A gripper's air cylinder needs an end cover that is also its mounting face, 5 mm from the joint with the 65 mm housing. Measured from that joint, the piston must stop 1 mm inside the housing, on a ring 28.5 to 32 across; a 46 x 1 O-ring lies in a housing groove 48 across and 0.75 deep that is open on its inner side to the 45.8 mouth of the bore, and 8 bar acts within it. A centre tube with a 21.97 x 1.2 collar, an M14 x 0.75 foot and a 12.5 x 1 O-ring on a 12.8 neck screws in, its collar flush with the piston's stop. On a 56 mm circle come M6 screws at 30, 150 and 270°, 4 mm pins at 0 and 180°, M4 air ports at 255 and 285° (each meets a 4.5 x 1 O-ring sunk in the housing's joint face), 3 mm dowels at 90 and 210°, and six M3 cap screws 45° either side of the M6; 4 mm switches pass at radius 30, at 47 and 133°. Build 600 a year.

One turned disc of 7075-T6 does the sealing, stopping and mounting; the holes are milled, then it is hard anodised. A 44.8 mm spigot, 1 mm high, is both the piston's stop and the missing inner wall of the O-ring groove.

The 5 mm thickness sinks the 3 mm screw heads by 3.3 and leaves 1.7 under them. At 8 bar the cover is pushed off with at most 1,810 mm² x 0.8 = 1,450 N, or 241 N a screw.

A 22 mm counterbore 1.2 deep centres the tube's collar. Below it, a 14.3 bore squeezes the foot's O-ring by 25% against the 12.8 neck, and 3.5 mm of thread remains. One dowel has a round hole. The other has a slot 3.6 long that points at the first, so an error in their spacing cannot jam the joint. The switch slots run right through.

The model, in CadQuery:

```python
"""Base cover. Origin in the joint face; the mounting face lies at +z."""

from math import cos, radians, sin
import cadquery as cq

HEIGHT = 40
JAW_ANGLES = (90, 210, 330)
SIDE_ANGLES = (270, 30, 150)  # the flats between the jaws; the first carries the ports
EDGE = 0.2  # broken edges and the mouths of holes
LEAD = 0.3  # lead-in of fits
BARREL_D = 65
JOINT_Z = 35
BOLT_R = 28
PORT_SPREAD = 15
PORT_A, PORT_B = SIDE_ANGLES[0] + PORT_SPREAD, SIDE_ANGLES[0] - PORT_SPREAD  # A opens, B closes
DIRECT_THREAD = 4
SWITCH_SPREAD = 17  # from the middle of each rear flat, toward jaw 1
SWITCH_ANGLES = (SIDE_ANGLES[1] + SWITCH_SPREAD, SIDE_ANGLES[2] - SWITCH_SPREAD)
SWITCH_R, SWITCH_D, SWITCH_NECK = 30, 4.2, 3
COVER_T = HEIGHT - JOINT_Z
COVER_CHAMFER = 0.5
SPIGOT_D, SPIGOT_H = 44.8, 1  # inner wall of the cover gland and the piston's stop
BOLT_CLEAR_D = 6.4
PIN_ANGLES = (0, 180)
PIN_D = 4
DOWEL_ANGLES = JAW_ANGLES[:2]
DOWEL_D = 3
DOWEL_FIT = 0.02  # tight in the housing and free in the cover
DOWEL_SLOT_L, DOWEL_SLOT_ANGLE = 3.6, sum(DOWEL_ANGLES) / 2 + 90  # the second dowel runs in a slot that points at the first
SCREW_ANGLES = [side + turn for side in SIDE_ANGLES for turn in (-45, 45)]
SCREW_CLEAR_D = 3.4
SCREW_SEAT_D = 6
SCREW_SEAT_H = 3.3
COLLAR_D, COLLAR_H = 22, 1.2  # centres and seats the tube, flush with the cover's spigot
FOOT_THREAD = 14
FOOT_RELIEF_W = 1.3
FOOT_GLAND_D = 14.3


def polar(radius, angle):
    return (radius * cos(radians(angle)), radius * sin(radians(angle)))


def on_bolt_circle(angles):
    return [polar(BOLT_R, angle) for angle in angles]


def joint_edges(x, y):
    """Selects the edges of a dowel's hole in the joint face."""
    reach = DOWEL_D
    return cq.selectors.BoxSelector(
        (x - reach, y - reach, -0.1), (x + reach, y + reach, 0.1), boundingbox=True)


outer_r, collar_r, gland_r, thread_r = BARREL_D / 2, COLLAR_D / 2, FOOT_GLAND_D / 2, FOOT_THREAD / 2
seat = COLLAR_H - SPIGOT_H

# Spigot and disc, with the seat, gland and thread for the tube's foot
cover = (
    cq.Workplane("XZ")
    .polyline([
        (collar_r + EDGE, -SPIGOT_H), (SPIGOT_D / 2 - LEAD, -SPIGOT_H), (SPIGOT_D / 2, LEAD - SPIGOT_H), (SPIGOT_D / 2, 0),
        (outer_r - COVER_CHAMFER, 0), (outer_r, COVER_CHAMFER), (outer_r, COVER_T - EDGE), (outer_r - EDGE, COVER_T),
        (thread_r, COVER_T), (thread_r, seat + FOOT_RELIEF_W), (gland_r, seat + FOOT_RELIEF_W), (gland_r, seat + LEAD), (gland_r + LEAD, seat),
        (collar_r, seat), (collar_r, EDGE - SPIGOT_H)])
    .close()
    .revolve(360, (0, 0), (0, 1))
)

cover = (
    cover.faces(">Z").workplane(origin=(0, 0, 0))
    # mounting holes
    .pushPoints(on_bolt_circle(SIDE_ANGLES)).cskHole(BOLT_CLEAR_D, BOLT_CLEAR_D + 2 * EDGE, 90)
    # the adapter's pins
    .pushPoints(on_bolt_circle(PIN_ANGLES)).cskHole(PIN_D, PIN_D + 2 * LEAD, 90)
    .pushPoints(on_bolt_circle((PORT_A, PORT_B))).hole(DIRECT_THREAD)
    .pushPoints(on_bolt_circle(SCREW_ANGLES)).cboreHole(SCREW_CLEAR_D, SCREW_SEAT_D, SCREW_SEAT_H)
)

# A hole and a slot for the dowels, with their lead-ins
dowel_hole, dowel_slot = on_bolt_circle(DOWEL_ANGLES)
dowels = (
    cq.Workplane("XY")
    .pushPoints([dowel_hole]).circle((DOWEL_D + DOWEL_FIT) / 2)
    .pushPoints([dowel_slot]).slot2D(DOWEL_SLOT_L, DOWEL_D + DOWEL_FIT, DOWEL_SLOT_ANGLE)
    .extrude(COVER_T)
)
cover = (
    cover.cut(dowels)
    .edges(joint_edges(*dowel_hole) + joint_edges(*dowel_slot))
    .chamfer(LEAD)
)

# The C-slots run on through the cover
switch_slot = (
    cq.Workplane("XY", origin=(SWITCH_R, 0, 0))
    .circle(SWITCH_D / 2).extrude(COVER_T)
    .union(
        cq.Workplane("XY", origin=(SWITCH_R, 0, 0))
        .box(SWITCH_D, SWITCH_NECK, COVER_T, centered=(False, True, False)))
)
for angle in SWITCH_ANGLES:
    cover = cover.cut(switch_slot.rotate((0, 0, 0), (0, 0, 1), angle))

result = cover
```
